- The skirt closes the side of a low battery cart between its ledge and the floor. One person takes it off whenever the battery is drawn out.
- Datum: middle of the cart's length, and the floor.
- The ledge's top is at 372. The end frames' outer faces are 1900 apart, and their edges are to be covered.
- M6 threads in the frame's posts: at -913, -384.5, 234.5 and 913 along the cart, each at heights 90 and 335.
- Behind it, centred at -75 and 485 wide, stand lead-acid cells whose lids are 320 above the floor. They need air from both sides. Their gas rises and leaves through openings in the cart's sides right under the deck, 488 to 528 above the floor. Nothing bare and live, and nothing that moves, lies within 80 of the skirt's outer face behind the cells' air openings.
- At least 40 clear above the floor.
- Dusty halls, knocks from feet and pallets.
- 80 a year.

One flat sheet, 1900 × 307 × 3, covers the side from the ledge down to 65 above the floor. That is 25 more than the clearance asked for. At 3 mm it weighs about 13 kg, which one person can lift off, and eight screws on four posts keep it from drumming.

The battery's air comes through 17 upright slots, 130 × 10 at a pitch of 25, centred on the cells. Together they open about 217 cm². They run from 200 to 330 above the floor, so their upper ends lie 10 above the cell lids, where gas leaves the valves. They let fresh air in, but can't drain the hydrogen, which rises past them: that needs the openings under the deck, which must stay clear. A 10 mm slot does not keep every finger out: ISO 13857 asks for 80 mm from such a slot to any danger. Here only the tray, its slides, a covered fuse and insulated leads lie nearer.

The sheet is DC01, laser cut with all its holes and powder coated. It has no folds, so the same piece fits either side of the cart: what faces out on the left faces in on the right, and the slots still meet the battery.

The part in build123d (millimetres):

```python
"""Side skirt, drawn lying flat: X runs along the cart from its middle, Y up from the floor, and Z through the sheet."""

from build123d import *

DECK_L = 2000
PLATE = 12
END_OVERHANG = 50
LEDGE_Z, SKIRT_Z, SKIRT_T = 372, 65, 3
BAND_Y = DECK_L / 2 - END_OVERHANG
INSIDE_Y = BAND_Y - PLATE
BEAM_Z = LEDGE_Z - PLATE
POST = 50
POST_SCREW_EDGE = 25
VENT_SLOT, VENT_PITCH, VENT_COUNT, VENT_Z = (130, 10), 25, 17, 265
CELL_PITCH = 159
CELL_ROWS = 3
BATTERY_Y = -75
TRAY_T = 4
TRAY_PLAY = 3
TRAY_W = CELL_ROWS * CELL_PITCH + 2 * TRAY_T
DRAWER_T = 6
DRAWER_W = TRAY_W + 2 * (TRAY_PLAY + DRAWER_T)
SLIDE_W = 28
POST_GAP = 5
RAIL_SPAN = DRAWER_W + 2 * SLIDE_W
POST_SPAN = RAIL_SPAN + 2 * POST_GAP
POSTS = [(-INSIDE_Y, 1), (BATTERY_Y - POST_SPAN / 2, -1), (BATTERY_Y + POST_SPAN / 2, 1), (INSIDE_Y, -1)]  # heel, and the way the outer leg points
SIDE_SCREWS = [(y + way * POST / 2, z) for y, way in POSTS for z in (SKIRT_Z + POST_SCREW_EDGE, BEAM_Z - POST_SCREW_EDGE)]
CLEAR = {3: 3.4, 4: 4.5, 5: 5.5, 6: 6.6, 8: 9, 10: 11, 12: 13.5, 16: 17.5, 20: 22}
ON_EDGE = (Align.CENTER, Align.MIN)

with BuildPart() as skirt:
    with BuildSketch():
        with Locations((0, SKIRT_Z)):
            RectangleRounded(2 * BAND_Y, LEDGE_Z - SKIRT_Z, 2, align=ON_EDGE)
        with Locations(SIDE_SCREWS):
            Circle(CLEAR[6] / 2, mode=Mode.SUBTRACT)
        with Locations((BATTERY_Y, VENT_Z)), GridLocations(VENT_PITCH, 0, VENT_COUNT, 1):
            SlotOverall(*VENT_SLOT, rotation=90, mode=Mode.SUBTRACT)  # airs the battery
    extrude(amount=SKIRT_T)

result = skirt.part
```
